Design the carrier for the bevel pinion's two taper roller bearings in a helicopter gearbox. It also sets how deep the pinion meshes. All distances are along the pinion, from the mast's axis.

- Aluminium case nose: 112 mm bore, 172 mm outside, face at 232, six M8 threads on a 144 mm circle, the first 30 degrees from the top.
- Spur case: back face at 244, with a 112 mm bore 12 mm deep to be centred.
- Bearing cups: 90 mm outside, 17 mm wide, their backs facing each other at 211.75 and 246.25.
- Pinion teeth: 107 mm across, ending at 184. Spur wheel: from 274.
- Oil arrives from below at 216. It must reach both the rollers and the pinion's teeth.

The spur wheel loads the shaft with 11.4 kN at 294, and the bevels push it away from the mast with 2.4 kN, at 2,400 rpm. The gearbox warms by some 60 K. Three a year are needed.

Pressed straight into aluminium, the cups would come loose: 90 mm x 12e-6 x 60 K is 0.065 mm, more than any sensible press fit. So the carrier is 42CrMo4, which grows with the bearings, turned from tube.

Both cup seats are 89.98 mm, for a 0.02 mm press. A 34.5 mm shoulder bored to 78 mm stands between them, and the cups' backs rest on it. The outside is 111.94 mm. It slides into the case nose and, ahead of the flange, centres the spur case. The pinion's teeth are smaller than the bore, so pinion, bearings and carrier go in as one unit.

The flange fills the 12 mm between nose and spur case and is clamped with them. Facing its rear side to suit sets the backlash: each 0.1 mm taken off brings the pinion in by as much and takes up 0.018 mm. Facing cannot give any back, and a flange of just 12 mm would leave nothing to take off. So it is turned 12.5 mm thick, with the extra 0.5 mm on that side.

A 2 mm hole leads oil inward from 216 to the space between the bearings. A second one branches from it to the rear face and squirts along the teeth.

The six screws let the carrier go in six ways, and in five of them a single feed hole would miss the oil and the bearings would run dry. So both 2 mm holes are repeated every 60 degrees, midway between the screws: one pair always meets the oil, and the nose's bore covers the other five.

CAD program (FreeCAD, mm):

```python
"""Pinion cartridge. z runs along the pinion from the mast's axis; in the gearbox, -x is down."""

import FreeCAD as App
import Part
from FreeCAD import Vector

PLAY = 0.06
LEAD_IN = 0.5
HOUSED = 0.02  # N7: a bore is so much smaller than the outer ring that is pressed into it
CLEAR = {3: 3.4, 4: 4.5, 5: 5.5, 6: 6.6, 8: 9, 10: 11, 12: 13.5, 16: 17.5}
NOSE_FACE = 232
NOSE_D = 172
CARTRIDGE_D = 112
NOSE_PCD = 144
TUB_BACK = 244
TUB_FLOOR = 256
TAPER_BACKS = (211.75, 246.25)
NOSE_JET_Z = 216
PINION_JET = 50.5
STOCK = 0.5  # on the flange's rear side, to be faced off to suit the backlash


def bolt_circle(hole, count, start=0):
    """Evenly spaced copies of a hole about z."""
    return [hole.rotated(Vector(0, 0, 0), Vector(0, 0, 1), start + 360 * k / count) for k in range(count)]


def turned(*points, lead=LEAD_IN):
    """Revolves a half section (radius, z) about z, with its square outside corners chamfered."""
    ring, outline = [Vector(r, 0, z) for r, z in points], []
    for a, b, c in zip(ring[-1:] + ring[:-1], ring, ring[1:] + ring[:1]):
        before, after = (b - a).normalize(), (c - b).normalize()
        if before.cross(after).y < 0:  # an outside corner, as the section runs from +x to +z
            outline += [b - before * lead, b + after * lead]
        else:
            outline.append(b)
    half = Part.Face(Part.makePolygon(outline + outline[:1]))
    return half.revolve(Vector(0, 0, 0), Vector(0, 0, 1), 360)


body, seat, (rear, front) = (CARTRIDGE_D - PLAY) / 2, (90 - HOUSED) / 2, TAPER_BACKS
cartridge = turned(
    (seat, 193), (body, 193), (body, NOSE_FACE - STOCK), (NOSE_D / 2, NOSE_FACE - STOCK),
    (NOSE_D / 2, TUB_BACK), (body, TUB_BACK), (body, 266), (seat, 266),
    (seat, front), (39, front), (39, rear), (seat, rear),
)

screw = Part.makeCylinder(CLEAR[8] / 2, 24 + STOCK, Vector(NOSE_PCD / 2, 0, TUB_FLOOR - 24 - STOCK))
cartridge = cartridge.cut(bolt_circle(screw, 6, 30))

# midway between the screws: one always meets the oil
feed = Part.makeCylinder(1, body + 1 - 38, Vector(38, 0, NOSE_JET_Z), Vector(1, 0, 0))  # to the rollers
cartridge = cartridge.cut(bolt_circle(feed, 6))

jet = Part.makeCylinder(1, NOSE_JET_Z - 193, Vector(PINION_JET, 0, 193))  # and along the pinion's teeth
cartridge = cartridge.cut(bolt_circle(jet, 6))

result = cartridge
Part.show(result)
```
